One lever latches a stove's door and carries its handle. Datum: its pivot, a 5 mm cross pin in the door; "behind" is towards the fire.

- It works in a door slot 14 mm wide, from 38 mm below the pivot to 26 above.
- The catch is a plate whose rear face is 39.5 mm behind the pivot. The lever passes through its 12 mm wide slot and hooks behind the edge 1 mm above pivot height.
- It draws the door in by the last 2 mm against 180 N of seal push, and must stay shut by itself.
- A 5 mm pin, 15 behind and 14 below, must stop it both ways.
- The grip hangs in front on an M8 stud, leaning out 22 degrees, and its ferrule has a 12.5 mm bore, 10 deep. Fingers need 30 mm to the door's face, 15 behind the pivot.
- Hot and handled daily; 2,500 a year.

Hook, stop and curved stem lie in one plane but differ in section, so I investment cast the lever in stainless 304. It is then drilled, tapped and polished.

The blade is 8 thick, with 2 a side in the catch. The hook's tip slopes 2 mm over 7.5 and draws the door in. Below it a short upright face holds the catch almost level with the pivot, so the seal's push hardly turns the lever and friction keeps it shut. The neck under the hook is 5 deep. With 180 N on it, the nominal stress stays below 50 MPa.

A heel meets the front of the stop pin when shut. After 18.6 degrees of lift the blade's underside meets the same pin.

The round stem, 12 across, bends down at the 22 degree lean. Its end is tapped M8, 12 deep, 35 in front of the pivot, which leaves the fingers their room.

CAD program (CadQuery, mm):

```python
"""Latch lever. About its pivot: the round stem in front; behind, the blade whose hook pulls in line with the pivot, and the heel that meets the stop pin."""

from math import cos, radians, sin
import cadquery as cq

PIVOT_Y = -171
STOP_AT = (15, -14)
PIN_D = 5
SLOT_W = 14
BLADE_T = 8
BLADE_H = 6
HOOK_Z = 1
HOOK_FLAT = 3.5
NOSE_H = 11
NOSE_L = 6.5
NOSE_RAMP = 2
CATCH_Y = -131.5
HANDLE_LEAN, STEM_D, STEM_OUT, STEM_BEND, STEM_L = 22, 12, 24, 11, 34
PITCH = 1.25
TAP_D, TAP_DEPTH = 8, 12

lean = radians(HANDLE_LEAN)
HANDLE = cq.Plane(origin=(0, 0, 0), xDir=(0, cos(lean), -sin(lean)), normal=(1, 0, 0))
STEM = cq.Plane(origin=HANDLE.toWorldCoords((-STEM_OUT, -STEM_L, 0)), xDir=(1, 0, 0), normal=(0, -sin(lean), -cos(lean)))  # the lever's end, from its pivot

reach, heel = CATCH_Y - PIVOT_Y, STOP_AT[0] - PIN_D / 2

blade = (
    cq.Workplane("YZ", origin=(-BLADE_T / 2, 0, 0))
    .polyline([
        (0, BLADE_H), (0, -BLADE_H), (heel - 4, STOP_AT[1] - 3), (heel, STOP_AT[1] - 3), (heel, -BLADE_H), (reach + NOSE_L, -BLADE_H),
        (reach + NOSE_L - 1, HOOK_Z + NOSE_H), (reach + NOSE_RAMP, HOOK_Z + NOSE_H), (reach, HOOK_Z + HOOK_FLAT), (reach, HOOK_Z - 2),
    ])
    .close()
    .extrude(BLADE_T)
    .edges("|X")
    .edges(">Y or >>Y[-2] or <Z")
    .fillet(1.5)
)

hub_front, hub_back = -STEM_OUT + STEM_BEND, 7
hub = (
    cq.Workplane(HANDLE)
    .workplane(offset=-STEM_D / 2)
    .center((hub_front + hub_back) / 2, 0)
    .rect(hub_back - hub_front, 14)
    .extrude(STEM_D)
    .edges("|X")
    .fillet(3)
)

path = (
    cq.Workplane(HANDLE)
    .moveTo(-STEM_OUT, -STEM_L)
    .lineTo(-STEM_OUT, -STEM_BEND)
    .tangentArcPoint((STEM_BEND - STEM_OUT, 0), relative=False)
    .lineTo(STEM_BEND + 2 - STEM_OUT, 0)
)
stem = cq.Workplane(STEM).circle(STEM_D / 2).sweep(path)

pivot_hole = cq.Workplane("YZ", origin=(-SLOT_W / 2, 0, 0)).circle((PIN_D + 0.2) / 2).extrude(SLOT_W + 2)

# A metric coarse thread so deep, drilled a pitch and a half deeper.
drilled = cq.Workplane(STEM).circle(round(TAP_D - PITCH + 0.01, 1) / 2).extrude(-round(TAP_DEPTH + 1.6 * PITCH, 1))
thread = cq.Workplane(STEM).circle(TAP_D / 2).extrude(-TAP_DEPTH)

lever = blade.union(hub).union(stem).cut(pivot_hole).cut(drilled).cut(thread)

result = lever
```
